A heavy robot's forearm hangs in the fork of its lower arm on two short pins, one each side, because cables need the space between them. Distances are along the elbow axis from the robot's middle plane.

- Forearm housing: a 160 mm bore from 170 to 295.
- Arm's ear: begins at 305. It holds a lip seal for a 180 mm shaft from 315 to 330, then two taper roller bearings, 160 x 240 x 51, from 333 to 435.
- A cap closes the ear at 440.
- Load: up to 220 kN across a pin. The forearm swings slowly, and the load reverses.
- The pin must not creep in the housing, yet must come out for a bearing change, with access from outside only.
- Greased, in grinding dust.
- Six a year.

The pin stands out of the housing like a short cantilever. The bearings' middle is 89 mm from the housing's face, so 220 kN gives 19.6 kN m. A 160 mm section has 402,000 mm³, and the stress is 49 MPa. 42CrMo4 leaves a wide margin for reversals. Quenched and tempered, it has only some 30 HRC, and in grinding dust a lip seal wants 55, so the seal's track is induction hardened to that before it is ground.

It is turned from both ends and ground on both seats and the seal's track. The inner seat is 160.08 mm, a press fit in the housing, so nothing else has to stop it from creeping. The bearing seat is 160.04.

Between them a 180 mm collar does three jobs. It meets the housing's face and sets the depth, it is the seal's track, and its outer end, turned down to 174, stops the first bearing. A 6 mm taper leads the pin into the housing. An M30 thread, 50 deep in the outer end, takes a puller. With the housing's bore at 160.00 and its boss 250 mm across, the 0.08 mm of interference presses with 31 MPa on 57,300 mm². At a friction of 0.2, as after years in place, the pin takes some 355 kN to start. An M20 screw of class 12.9 would bear only 238, and an M30 bears 544.

CAD program (build123d, mm):

```python
"""Elbow pin."""

import math
from typing import NamedTuple
from build123d import *

LEAD_IN = 1
DRILL_POINT = 140
JIG_DRILL_POINT = 118
EDGE_BREAK = 0.5
LIGHT_STOCK = 4
PITCH = {3: 0.5, 6: 1, 8: 1.25, 10: 1.5, 12: 1.75, 16: 2, 20: 2.5, 24: 3, 30: 3.5}
COUNTERBORE = {8: 15, 10: 18, 12: 20, 16: 26, 20: 33, 24: 40, 30: 48}
TIGHT = 0.04
EAR_IN = 305
ELBOW_BEARING = (160, 240, 51, 38)
ELBOW_SEAL = (180, 210, 15)
ELBOW_PRESS = 0.08  # of the pins in the housing
ELBOW_BOSS_FACE = 295
ELBOW_BOSS_IN = 170
UP, DOWN = (0, 0, 1), (0, 0, -1)


def revolved(profile):
    """A round body about z from its (radius, z) profile."""
    return Solid.revolve(Face(Wire.make_polygon([(r, 0, z) for r, z in profile])), 360, Axis.Z)


class Holes(NamedTuple):
    """Like holes: their mouths, and the way that points out of the metal."""

    kind: str  # drilled, tapped, reamed or bored
    out: tuple
    at: list
    d: float
    depth: float
    size: float = 0  # of the screw that passes
    sink: float = 0  # depth of its counterbore
    pitch: float = 0
    in_jig: bool = False  # where the reamer goes down to the drill's point
    edge: float = 0  # how far the mouth's edge is broken

    @property
    def drill(self):
        return {"tapped": round((self.d - self.pitch) * 4 + 0.01) / 4, "reamed": self.d - 0.5}.get(self.kind, self.d)

    @property
    def drill_depth(self):
        return self.depth + {"tapped": 3 * self.pitch, "reamed": 0 if self.in_jig else 3}.get(self.kind, 0)

    @property
    def point(self):
        return self.drill / 2 / math.tan(math.radians((JIG_DRILL_POINT if self.in_jig else DRILL_POINT) / 2)) if self.drill <= 25 else 0

    @property
    def mouth(self):
        return COUNTERBORE[self.size] if self.sink else self.d

    def broken(self, edge=EDGE_BREAK):
        return self._replace(edge=edge)

    def from_below(self):
        """The other mouths of holes through a plate that lies on z = 0."""
        return self._replace(out=DOWN, at=[(x, y, 0) for x, y, _ in self.at])

    def mirrored(self, axis=2):
        flip = lambda v: tuple(-c if k == axis else c for k, c in enumerate(v))
        return self._replace(out=flip(self.out), at=[flip(p) for p in self.at])


def tapped(size, out, at, depth, pitch=0, sink=0):
    return Holes("tapped", out, at, size, depth, size if sink else 0, sink, pitch or PITCH[size])


def cutters(*patterns):
    """What the holes take away."""
    solids = []
    for h in patterns:
        r, above = h.d / 2, 2 * LIGHT_STOCK
        if h.kind == "bored":
            profile = [(0, 0), (r + LEAD_IN, 0), (r, -LEAD_IN), (r, -h.depth), (0, -h.depth)]
        else:
            seat = COUNTERBORE[h.size] / 2 if h.sink else 0
            rim = [(0, 0), (h.mouth / 2 + h.edge, 0), (h.mouth / 2, -h.edge)] if h.edge else [(0, above), (seat, above)] if seat else [(0, 0), (r, 0)]
            profile = rim + [(seat, -h.sink), (r, -h.sink)] * bool(seat)
            profile += [(r, -h.depth)] + [(h.drill / 2, -h.depth)] * (h.drill < h.d) + [(h.drill / 2, -h.drill_depth)] * (h.drill_depth > h.depth) + [(0, -h.drill_depth - h.point)]
        solid = revolved(profile)
        solids += [Plane(origin=p, z_dir=h.out).location * solid for p in h.at]
    return solids


def cut(*shapes):
    for shape in shapes:
        add(shape, mode=Mode.SUBTRACT)


def drill(patterns):
    if patterns:
        cut(cutters(*patterns))


ELBOW_SEAL_FROM = EAR_IN + 10
ELBOW_SEAT_FROM = ELBOW_SEAL_FROM + ELBOW_SEAL[2] + 3
ELBOW_BEARING_BACK = ELBOW_SEAT_FROM + 2 * ELBOW_BEARING[2]
ELBOW_PIN_IN = ELBOW_BOSS_IN + 5
# The seal's track on the collar is induction hardened to 55 HRC, and then ground
ELBOW_PIN = [(0, ELBOW_PIN_IN), (ELBOW_BEARING[0] / 2 - 2, ELBOW_PIN_IN), ((ELBOW_BEARING[0] + ELBOW_PRESS) / 2, ELBOW_PIN_IN + 6), ((ELBOW_BEARING[0] + ELBOW_PRESS) / 2, ELBOW_BOSS_FACE), (ELBOW_SEAL[0] / 2, ELBOW_BOSS_FACE),
             (ELBOW_SEAL[0] / 2, ELBOW_SEAT_FROM - 5), (ELBOW_SEAL[0] / 2 - 3, ELBOW_SEAT_FROM), ((ELBOW_BEARING[0] + TIGHT) / 2, ELBOW_SEAT_FROM),
             ((ELBOW_BEARING[0] + TIGHT) / 2, ELBOW_BEARING_BACK - 2), (ELBOW_BEARING[0] / 2 - 2, ELBOW_BEARING_BACK), (0, ELBOW_BEARING_BACK)]
ELBOW_PIN_HOLES = [tapped(30, UP, [(0, 0, ELBOW_BEARING_BACK)], 50)]  # to draw it out by, with up to 355 kN
profile = ELBOW_PIN
holes = ELBOW_PIN_HOLES

with BuildPart() as piece:
    with BuildSketch(Plane.XZ):
        add(Face(Wire.make_polygon(profile)))
    revolve(axis=Axis.Z)
    drill(holes)

result = piece.part
```
